At the top of a plasma torch's lifter, one part carries the 0.35 kg gear motor, holds the upper ends of two guide rods and closes the housing against dust and spatter. Its datum is the screw's axis at the level of two stop sleeves, which sit on the 10 mm rods at 28 mm to either side and together push up with as much as 250 N, the drive's peak, at the end of the stroke; the rods end 7 mm higher, an 18 mm coupling turns on the axis, and the motor's 36 mm spacer stands on top, with four M3 screws on a 28 mm circle. A back plate lies 15 mm behind the axis (M4 holes 17 mm to either side, 5 mm up), the cover's inner faces lie 42.5 mm to either side (M3 holes 7 mm forward, 5 mm up) and 37.5 mm in front, and switch wires come in by an M8 x 1 gland 30 mm to the right and 20 mm forward; yearly need, 500.

This is rod holder, motor flange and lid in one, so it is a single 10 mm plate, milled from 6061. The rods' seats are bored from the underside, the face that the stop sleeves push on.

- **Rod seats:** 7.2 mm deep and blind. They leave the rods 0.2 mm of end play, and 2.8 mm of metal keeps dust out above them.
- **Middle:** a 22.1 mm hole lets the coupling turn with 2 mm of room all round. Four 3.4 mm holes round it take the motor's screws from below.
- **Depth:** 51 mm, from the back plate to 1.5 mm short of the cover's front, so the housing's top is nearly closed.
- **Fixing:** at the upper stop the sleeves push 15 mm in front of the back plate. Over half the thickness that pulls with 250 × 15 / 5 = 750 N, or 375 N on each of two M4 screws.
- **Sides and front:** an M3 thread in each side holds the cover, and an M8 x 1 thread takes the gland.

The model, in FreeCAD:

```python
"""Lifter head."""

import math

import FreeCAD as App
import Part
from FreeCAD import Vector

UP = Vector(0, 0, 1)
DOWN = Vector(0, 0, -1)
REAR = Vector(0, 1, 0)
BOTH = (-1, 1)
CLEAR = {2: 2.4, 3: 3.4, 4: 4.5, 5: 5.5, 6: 6.6, 8: 9, 12: 13}  # clearance holes
PITCH = {2: 0.4, 3: 0.5, 4: 0.7, 5: 0.8, 6: 1}
LEAD_IN = 0.5
SHEET_T = 1.5
SMALL_GLAND_D = 8
LIFTER_W = 85
LIFTER_D = 58.5
LIFTER_BASE_T = 6
LIFTER_HEAD_T = 10
LIFT_Y, LIFT_ROD_X, LIFT_ROD_D = -21, 28, 10
END_SCREW_X, COVER_SCREW_Y = 17, -28
GEARBOX_PCD = 28
GEARBOX_SEAT = 22.1
HEAD_GLAND_AT = (30, -41)


def at(x, y, z, way=UP):
    """A place whose z axis points along way."""
    return Vector(x, y, z), way


def block(x0, x1, y0, y1, z0, z1):
    return Part.makeBox(x1 - x0, y1 - y0, z1 - z0, Vector(x0, y0, z0))


def holes(d, depth, places):
    """Holes that go in against each place's z axis."""
    return [Part.makeCylinder(d / 2, depth, point, -way) for point, way in places]


def core_hole(d):
    return round(d - PITCH[d], 2)


def tapped(d, depth, places):
    """Blind threads; the core hole goes three pitches further."""
    return holes(d, depth, places) + holes(core_hole(d), depth + 3 * PITCH[d], places)


def seat(d, depth, places):
    """Bores with a lead-in, for what is pressed or pushed in."""
    lead_ins = [Part.makeCone(d / 2 + LEAD_IN, d / 2, LEAD_IN, point, -way) for point, way in places]
    return holes(d, depth, places) + lead_ins


def lifter_end(front, thick):
    """The plate about the screw's axis, with the threads for back plate and cover."""
    back = -LIFTER_BASE_T - LIFT_Y
    end = block(-LIFTER_W / 2, LIFTER_W / 2, front - LIFT_Y, back, 0, thick)
    screws = tapped(4, 8, [at(s * END_SCREW_X, back, thick / 2, REAR) for s in BOTH])
    screws += tapped(3, 6, [at(s * LIFTER_W / 2, COVER_SCREW_Y - LIFT_Y, thick / 2, Vector(s, 0, 0)) for s in BOTH])
    return end.cut(screws)


head = lifter_end(-LIFTER_D + SHEET_T, LIFTER_HEAD_T)
cuts = seat(LIFT_ROD_D, 7.2, [at(s * LIFT_ROD_X, 0, 0, DOWN) for s in BOTH])
cuts += holes(GEARBOX_SEAT, LIFTER_HEAD_T, [at(0, 0, LIFTER_HEAD_T)])
cuts += holes(SMALL_GLAND_D, LIFTER_HEAD_T, [at(HEAD_GLAND_AT[0], HEAD_GLAND_AT[1] - LIFT_Y, LIFTER_HEAD_T)])
angles = [math.radians(a) for a in (45, 135, 225, 315)]
cuts += holes(
    CLEAR[3],
    LIFTER_HEAD_T,
    [at(GEARBOX_PCD / 2 * math.cos(a), GEARBOX_PCD / 2 * math.sin(a), LIFTER_HEAD_T) for a in angles],
)

result = head.cut(cuts).removeSplitter()
Part.show(result)
```
